The camera of a small drone tilts from level to straight down in a two-part housing. This is the front half. Datum: middle of the tilt axis; x along it to the right, y down, z forward; the halves meet at z 0. Sizes in mm.

- Camera: body 8.5 square from z -0.6 to 3.4; barrel 8.4 across to z 7.9; lens 7.0 across to z 9.4. A pad behind presses it forward lightly.
- Bearings: 5.2 wide, in cheeks from x ±11.0 to ±12.2.
- Gear wheel on the right from x 12.9: hexagonal bore 3.9 across flats, 2.8 wide, driven with up to 17 mN m.
- The camera's lead, 0.8 thick, leaves along the axis on the left.
- Rear half: 1.4 x 5 screws at (7.2, -3.2) and (-7.2, 3.2), heads seated at z -2.0; two lugs reach 1.0 into this half, out to y ±6.25.
- Ground 15 below the axis.
- 100,000 a year.

I split the housing through its tilt axis, so each half carries half of both pivot pins and the camera drops in from behind. ABS, injection moulded, takes the two screws directly.

The cup is 21.4 mm wide, which leaves 0.3 mm to each cheek, and 15 mm high. Its 1.1 mm front wall puts the inner face at z 7.9, where the camera's barrel seats. The lens passes through a 7.15 mm hole that centres it. A raised collar round the hole ends 0.3 mm ahead of the lens and takes knocks first. Four ribs above and below keep the camera from turning.

The pins are 5.0 mm across in the 5.2 mm bearings. The left one has a 2.6 mm bore for the lead. The right one ends in half a hexagon, 4.0 mm across flats, which is a light press in the wheel's bore, so the wheel also clamps the two halves together there.

CAD program (build123d, mm):

```python
"""Pod front. Opens toward -z; in the drone its z points forward and its y down."""

import math
from collections import namedtuple
from build123d import *

WALL = 1.2
DRAFT = 1.0
Screw = namedtuple("Screw", "d length head head_h pilot clear boss room")
SMALL = Screw(1.4, 5, 2.7, 1.16, 1.1, 1.7, 3.2, 3.1)
POD_HALF = 10.7
POD_H = 15.0
POD_FRONT = 9.0
PIN_D = 5.0
PIN_BORE = 2.6
PIN_HEX = 4.0
POD_SCREWS, LENS_D = [(7.2, 3.2), (-7.2, -3.2)], 7.0
GEAR_X = 12.9
GEAR_W = 2.8
CUT, KEEP = Mode.SUBTRACT, Mode.INTERSECT
SIDES = (1, -1)


def lean(height, degrees=DRAFT):
    return abs(height) * math.tan(math.radians(degrees))


def normals(plan):
    """The outward direction of the straight that follows each circle."""
    return [math.atan2(b[1] - a[1], b[0] - a[0]) - math.acos(max(-1, min(1, (a[2] - b[2]) / math.dist(a[:2], b[:2]))))
            for a, b in zip(plan, plan[1:] + plan[:1])]


def sketch(plan, z=0.0, inset=0.0):
    """The plan as a face at height z, drawn in by inset."""
    if len(plan) == 1:
        return Face(Wire.make_circle(plan[0][2] - inset, Plane(origin=(*plan[0][:2], z))))
    ways, arcs = normals(plan), []
    for (x, y, r), a, b in zip(plan, ways[-1:] + ways, ways):
        turn = (b - a) % math.tau if r > 0 else -((a - b) % math.tau) if r < 0 else math.remainder(b - a, math.tau)
        kept = max(r - inset, 0.2) if r > 0 else min(r - inset, -0.2) if r < 0 else 0
        shift = (r - inset - kept) / math.cos(turn / 2) if kept != r - inset else 0
        centre = Vector(x + shift * math.cos(a + turn / 2), y + shift * math.sin(a + turn / 2), z)
        arcs.append([centre + Vector(math.cos(t), math.sin(t)) * kept for t in (a, a + turn / 2, a + turn)])
    edges = []
    for (start, middle, end), (following, _, _) in zip(arcs, arcs[1:] + arcs[:1]):
        touching = (following - end).length < 1e-4
        if (end - start).length > 1e-6:
            edges.append(Edge.make_three_point_arc(start, middle, following if touching else end))
        if not touching:
            edges.append(Edge.make_line(end, following))
    return Face(Wire(edges))


def corners(points):
    """The plan of a polygon whose corners (x, y, radius) are rounded."""
    ways, plan = normals([(p[0], p[1], 0) for p in points]), []
    for p, a, b in zip(points, ways[-1:] + ways, ways):
        turn = math.remainder(b - a, math.tau)
        r = math.copysign(p[2], turn) if len(p) > 2 else 0
        plan.append((p[0] - r / math.cos(turn / 2) * math.cos(a + turn / 2), p[1] - r / math.cos(turn / 2) * math.sin(a + turn / 2), r))
    return plan


def block(x0, x1, y0, y1, r=0.0):
    (x0, x1), (y0, y1) = sorted((x0, x1)), sorted((y0, y1))
    return corners([(x0, y0, r), (x1, y0, r), (x1, y1, r), (x0, y1, r)])


def centred(x, y, w, l, r=0.0):
    return block(x - w / 2, x + w / 2, y - l / 2, y + l / 2, r)


def discs(places, d):
    return [[(x, y, d / 2)] for x, y in places]


def drafted(plan, root, tip, draft=DRAFT, inset=0.0):
    """A solid with the plan at height root, which narrows toward height tip."""
    if not draft:
        return Solid.extrude(sketch(plan, root, inset), (0, 0, tip - root))
    return Solid.make_loft([sketch(plan, root, inset).outer_wire(), sketch(plan, tip, inset + lean(tip - root, draft)).outer_wire()], ruled=True)


def pads(plans, root, tip, draft=DRAFT, inset=0.0, mode=Mode.ADD):
    add([drafted(plan, root, tip, draft, inset) for plan in plans], mode=mode)


def pockets(plans, mouth, bottom, draft=DRAFT, inset=0.0):
    pads(plans, mouth, bottom, draft, inset, CUT)


def windows(plans, z0, z1, inset=0.0):
    extrude([sketch(plan, z0, inset) for plan in plans], z1 - z0, dir=(0, 0, 1), mode=CUT)


def bosses(places, d, root, tip, draft=DRAFT):
    """Round bosses that are d across at their tip."""
    pads(discs(places, d + 2 * lean(tip - root, draft)), root, tip, draft)


def pilots(places, screw, mouth, bottom):
    """Holes for thread-forming screws, with a lead-in."""
    way = math.copysign(1, bottom - mouth)
    pockets(discs(places, screw.pilot + 0.04), mouth, bottom, 0.5)
    pockets(discs(places, screw.pilot + 0.6), mouth - 0.05 * way, mouth + 0.35 * way, 45)


def highest(shape):
    return shape.faces().sort_by(Axis.Z)[-1].edges()


POD = centred(0, 0, 2 * POD_HALF, POD_H, 3.6)
POD_FRONT_CUP = (POD_FRONT, 5, 1.4)


def pod_cup(depth, draft, edge, sunk=0.0):
    with BuildPart() as cup:
        pads([POD], 0, depth - sunk, draft, sunk)
        fillet(highest(cup), max(edge - sunk, 0.3))
    return cup.part


def pod_pins():
    """Half of each pivot pin: the left one is hollow for the lead, the right one ends in a hexagon for the wheel."""
    with BuildPart() as pins:
        with BuildSketch(Plane.YZ.offset(-GEAR_X)):
            Circle(PIN_D / 2)
        extrude(amount=2 * GEAR_X)
        with BuildSketch(Plane.YZ.offset(GEAR_X)):
            RegularPolygon(PIN_HEX / 2, 6, major_radius=False)
        extrude(amount=GEAR_W + 0.3)
        chamfer(pins.faces().sort_by(Axis.X)[-1].edges(), 0.3)
        split(bisect_by=Plane.XY)
    return pins.part


def pod_shell(depth, draft, edge):
    add(pod_cup(depth, draft, edge))
    add(pod_pins())
    add(pod_cup(depth, draft, edge, 1.1), mode=CUT)
    add(Plane.YZ * drafted([(0, 0, PIN_BORE / 2)], 0, -GEAR_X - 1, 0), mode=CUT)


screws = [(x, -z) for x, z in POD_SCREWS]
with BuildPart() as front:
    pod_shell(*POD_FRONT_CUP)
    bosses([(0, 0)], LENS_D + 2.4, POD_FRONT - 0.1, POD_FRONT + 0.7, 20)
    windows(discs([(0, 0)], LENS_D + 0.15), POD_FRONT - 2, POD_FRONT + 1)
    with BuildPart(mode=Mode.PRIVATE) as inside:
        bosses(screws, SMALL.boss, POD_FRONT, 0)
        pads([block(x - 0.6, x + 0.6, s * 4.2, s * 7.5) for s in SIDES for x in (-2.4, 2.4)], POD_FRONT, 1.2)
        add(pod_cup(*POD_FRONT_CUP, 0.5), mode=KEEP)
    add(inside.part)
    pilots(screws, SMALL, 0, POD_FRONT - WALL)

result = front.part
```
